With one squeeze this piece pushes eight used tips off a pipette. Heights are in mm from the casing's lower edge, x from the middle of the row.
- Cones: eight at 9 pitch, up to 7.7 diameter.
- Tips: collars 8.5 outside, 7.4 bore, tops at height −4. Each needs about 7.5 N to start; the squeeze may not exceed 25 N.
- Casing: a gap behind its front wall, 5.5 to 8.2 in front of the cones' plane and 72.2 wide at the bottom.
- Exit: a side slot at x −44.2, 12.8 wide, height 49 to 59.2. The piece moves 6 down.
- Return spring: 3.8 outside, at x −40.2 on the cones' plane, standing on height 41 and 14 long at rest. It pushes 1.8 N, rising to 5 N.
- Strength: 40 N on the finger piece, up to 10 outside the casing.
- Ethanol wiping. Make 3,000 a year.

Eight tips started together would take 8 × 7.5 = 60 N. The plate's underside is therefore stepped by 0.4 mm from pair to pair. The middle pair meets it after 0.7 mm and the outer pair after 1.9 mm. Two tips and the spring need about 18 N, before friction.

The plate has 8 mm holes, wide enough for the cones and narrower than the collars. A web 2 mm thick rises from it behind the casing's front wall, 72 mm wide at the bottom, where the casing guides it. A squeeze at one end of the row tilts the piece until the web's far edge bears there and its top corner bears on the casing's end wall, about 60 mm higher. Toward the far side the web is cut away.

The finger presses about 50 mm from the middle of the row, so each of those two places takes about (26 × 50 − 2 × 40) / 60 = 20 N. In plain acetal, with a friction of about 0.2, they add 2 × 0.2 × 20 = 8 N. The squeeze then comes to 26 N, 1 N over the limit. The piece must therefore be moulded in PTFE-filled acetal: with a friction of about 0.15 the squeeze is 23 N.

At the top a hollow bridge leads to the tab, 4 mm thick and 12.4 mm wide at the slot. With 40 N at its tip, the tab's root sees about 40 × 12 / 33 = 15 MPa.

PTFE-filled acetal slides dry on casing and cones. The mould needs one slide, for the holes and their steps.

The part in FreeCAD (millimetres):

```python
"""Ejector."""

import math

import FreeCAD as App
import Part
from FreeCAD import Vector

CHANNELS, PITCH = 8, 9
CHANNEL_X = [(i - (CHANNELS - 1) / 2) * PITCH for i in range(CHANNELS)]
WALL = 1.8
PLAY = 0.2
DRAFT = 0.5
COVER_X = 44.2
COVER_Y = 10
COVER_FLOOR = COVER_Y - WALL
WEB_Y = (5.9, 7.9)
PLATE_X = 39.3
PLATE_Y = 8.5
TAB_Y = 6.5
TAB_Z = (55, 59)
PLATE_HOLE, WEB_X, WEB_TOP, BRIDGE_X = 8, 36, 62.5, WALL + 0.3 - COVER_X
TAB_STEM = 6.2
STRIP_Z, STAGGER = -3.3, 0.4


def outline(corners, y, inset):
    """A wire at y through counterclockwise corners (x, z) or (x, z, radius), moved inward by the inset."""
    points = [Vector(c[0], y, c[1]) for c in corners]
    runs = []
    for i, corner in enumerate(corners):
        back = (points[i - 1] - points[i]).normalize()
        ahead = (points[(i + 1) % len(points)] - points[i]).normalize()
        middle = (back + ahead).normalize()
        half = back.getAngle(ahead) / 2
        # Inward is towards the middle at a convex corner, away from it at a concave one
        inward = inset if back.z * ahead.x - back.x * ahead.z > 0 else -inset
        point = points[i] + middle * (inward / math.sin(half))
        if len(corner) == 3:
            radius = corner[2] - inward
            reach = radius / math.tan(half)
            runs.append([point + back * reach,
                         point + middle * (radius / math.sin(half) - radius),
                         point + ahead * reach])
        else:
            runs.append([point])
    edges = []
    for run, following in zip(runs, runs[1:] + runs[:1]):
        if len(run) == 3:
            edges.append(Part.Arc(*run).toShape())
        edges.append(Part.LineSegment(run[-1], following[0]).toShape())
    return Part.Wire(edges)


def plate_outline(y, inset):
    """The plate's section at y, with a bowed underside and rounded lower corners, moved inward by the inset."""
    bow = (PLATE_X ** 2 + 1.4 ** 2) / (2 * 1.4)
    x = PLATE_X - 1.5
    z = bow - 3.4 - math.sqrt((bow - 1.5) ** 2 - x ** 2)
    radius = 1.5 - inset
    sweep = math.acos(x / (bow - 1.5))
    right = [Vector(PLATE_X - inset, y, -inset)]
    for angle in (0, sweep / 2, sweep):
        right.append(Vector(x + radius * math.cos(angle), y, z - radius * math.sin(angle)))
    left = [Vector(-p.x, p.y, p.z) for p in right]
    return Part.Wire([
        Part.LineSegment(left[0], right[0]).toShape(),
        Part.LineSegment(right[0], right[1]).toShape(),
        Part.Arc(right[1], right[2], right[3]).toShape(),
        Part.Arc(right[3], Vector(0, y, inset - 3.4), left[3]).toShape(),
        Part.Arc(left[3], left[2], left[1]).toShape(),
        Part.LineSegment(left[1], left[0]).toShape(),
    ])


def drafted(section, start, end, blend=0):
    """A solid along y from start to end, narrowing by the draft; blend rounds the far edges."""
    inset = abs(end - start) * math.tan(math.radians(DRAFT))
    solid = Part.makeLoft([section(start, 0), section(end, inset)], True, True)
    if blend:
        far = [e for e in solid.Edges if all(abs(v.Y - end) < 1e-4 for v in e.Vertexes)]
        solid = solid.makeFillet(blend, far)
    return solid


def block(x0, x1, z0, z1, start, end):
    """A drafted rib or pocket along y."""
    inset = abs(end - start) * math.tan(math.radians(DRAFT))
    a, b = (0, inset) if start < end else (inset, 0)
    return Part.makeWedge(x0 + a, min(start, end), z0 + a, z0 + b, x0 + b,
                          x1 - a, max(start, end), z1 - a, z1 - b, x1 - b)


def tip_seats():
    """The ejector plate's holes, and the level steps under them that strip the tips two at a time, from the middle outward."""
    seats = []
    for x in CHANNEL_X:
        seats.append(Part.makeCylinder(PLATE_HOLE / 2, 7, Vector(x, 0, -6)))
        seats.append(Part.makeBox(PITCH, PITCH + 0.4, 6 + STRIP_Z + STAGGER * (abs(x) // PITCH),
                                  Vector(x - PITCH / 2, -(PITCH + 0.4) / 2, -6)))
    return seats[0].multiFuse(seats[1:])


low, high = TAB_Z
part = drafted(plate_outline, 0, PLATE_Y, blend=0.4)
part = part.fuse(drafted(plate_outline, 0, -PLATE_Y, blend=0.4)).removeSplitter()
part = part.cut(tip_seats())

# Web, and hollow bridge to the tab with its gusset and pad
web = [(-WEB_X, -1), (WEB_X, -1), (WEB_X, 14, 3), (-18, WEB_TOP, 3),
       (BRIDGE_X, WEB_TOP), (BRIDGE_X, low - 1), (-WEB_X, low - 1, 1)]
part = part.fuse(drafted(lambda y, inset: outline(web, y, inset), -WEB_Y[0], -WEB_Y[1]))
part = part.fuse(block(BRIDGE_X, 0.9 - WEB_X, low - 0.1, WEB_TOP, -WEB_Y[0], TAB_STEM + PLAY))
part = part.cut(block(BRIDGE_X + 2.4, -1.1 - WEB_X, low + 2, WEB_TOP - 2, COVER_FLOOR, 1 - WEB_Y[0]))
for bottom, reach in ((28, -4.7), (low - 5.5, 0)):
    part = part.fuse(block(-0.9 - WEB_X, 0.8 - WEB_X, bottom, low + 1, -WEB_Y[0], reach))
part = part.fuse(block(-WEB_X, -19, low - 5.4, WEB_TOP - 0.5, -WEB_Y[0], -4.1)).removeSplitter()
for end in (-TAB_STEM, TAB_STEM):
    part = part.fuse(block(-COVER_X - 0.5, BRIDGE_X + 1, low, high, 0, end))
tab = [(-COVER_X - 0.3, low - 0.15), (-COVER_X - 0.3, high + 0.1), (-54, 59.4, 0.8), (-54, 57.5, 0.8)]
for end in (TAB_Y, -TAB_Y):
    part = part.fuse(drafted(lambda y, inset: outline(tab, y, inset), 0, end, blend=0.5))

result = part.removeSplitter()
Part.show(result)
```
